Hang a NEMA 17 motor, 34 mm long with its lead screw pointing up, beside a plastic column that carries a linear rail. The screw must stand parallel to that rail. Axes are the tower's: x right, y back, z up.

The column's face is x 24.05. It has threaded M3 inserts at (y, z) 6.5, 28; 6.5, 46; and 42, 26, and 2.5 mm dowels standing 3 mm out at 6.5, 37 and 33, 26.5. A slider runs up and down inside the column, 0.45 mm behind this face, from y 14 to 26 below z 39.5 and from y 14 to 47.5 above it, so nothing may stand out of the bracket there. The motor's axis is x -2, y 26, and its face z 57, with a 22 mm pilot and M3 threads on a 31 mm square.

The tower's foot lies below z 22, and sheet covers leave y 1 to 52 and x above -29. A 2 mm sensor lead comes down in front of the motor at about y 3, left of x 17.

The screw can push the motor up with 60 N, and pull it down as hard when it turns the other way. One per machine, 300 a year.

An L of 2 mm 5052-H32 does this with one bend: an upright on the column and a shelf over the motor. The screw's upward push presses the motor against the shelf. Its downward pull hangs on the motor's four M3 screws, 15 N each, which is little for them.

The bend is the critical section. With the screw 24 mm from the upright, 60 × 24 / (48 × 2² / 6) = 45 MPa, about a quarter of the sheet's yield. The full 48 mm width is kept there; only the shelf's front edge is cut back to y 4.5, left of x 17, for the sensor lead.

The bend sets how far the screw leans towards the column, so its angle has to be checked. The two dowel holes, 2.55, are drilled in a jig after bending, and they set the angle about the x axis. The three screw holes have 3.4 clearance.

The upright ends at z 22.5, just above the foot. Anodising finishes it.

The part in CadQuery (millimetres):

```python
"""Z motor bracket."""

import cadquery as cq

CLEAR = {2.5: 2.9, 3: 3.4, 4: 4.5, 5: 5.5, 6: 6.6}
DOWEL_SLIP = 2.55
NEMA17 = dict(side=42.3, pitch=31, pilot=22, boss=2, front=8, rear=9, corner=4.5, wire=1.2)
ARM_W = 48
TOWER_D = 52
SLIDE_PLAY = 0.05
CHEEK_X = ARM_W / 2 + SLIDE_PLAY
Z_AXIS = (-2, 26)
Z_MOTOR_Z = 57
Z_BRACKET_T, Z_BRACKET_X, Z_BRACKET_FOOT, Z_BRACKET_SCREW = 2, -24, 22.5, ((6.5, 28), (6.5, 46), (42, 26))
Z_BRACKET_DOWEL = ((6.5, 37), (33, 26.5))
Z_BRACKET_NOTCH = (17, 4.5)  # the sensor's lead passes in front of the motor


def folded(plane, foot, corner, end, t, width):
    """A sheet bent once: the points run anticlockwise along its outside."""
    inner = (corner[0] - t, corner[1] - t)
    return (
        plane.polyline([foot, corner, end, (end[0], inner[1]), inner, (inner[0], foot[1])])
        .close()
        .extrude(-width)
        .edges(">X and >Z")
        .fillet(2 * t)
        .edges(cq.selectors.NearestToPointSelector((inner[0], plane.plane.origin.y + width / 2, inner[1])))
        .fillet(t)
    )


def bent_z_bracket():
    top = Z_MOTOR_Z + Z_BRACKET_T
    sheet = folded(
        cq.Workplane("XZ", origin=(0, 2, 0)),
        (CHEEK_X, Z_BRACKET_FOOT),
        (CHEEK_X, top),
        (Z_BRACKET_X, top),
        Z_BRACKET_T,
        TOWER_D - 4,
    )
    notch = (
        cq.Workplane("XY")
        .box(Z_BRACKET_NOTCH[0] - 2 * Z_BRACKET_X, Z_BRACKET_NOTCH[1], Z_BRACKET_T, centered=False)
        .edges("|Z")
        .fillet(1)
        .translate((2 * Z_BRACKET_X, 0, Z_MOTOR_Z))
    )
    return (
        sheet.cut(notch)
        .copyWorkplane(cq.Workplane("XY", origin=(*Z_AXIS, top)))
        .hole(NEMA17["pilot"] + 0.3, Z_BRACKET_T)
        .copyWorkplane(cq.Workplane("XY", origin=(*Z_AXIS, top)))
        .rarray(NEMA17["pitch"], NEMA17["pitch"], 2, 2)
        .hole(CLEAR[3], Z_BRACKET_T)
        .copyWorkplane(cq.Workplane("YZ", origin=(CHEEK_X, 0, 0)))
        .pushPoints(Z_BRACKET_SCREW)
        .hole(CLEAR[3], Z_BRACKET_T)
    )


result = (
    bent_z_bracket()
    .copyWorkplane(cq.Workplane("YZ", origin=(CHEEK_X, 0, 0)))
    .pushPoints(Z_BRACKET_DOWEL)
    .hole(DOWEL_SLIP, Z_BRACKET_T)  # after bending: they set the screw's angle about the x axis
)
```
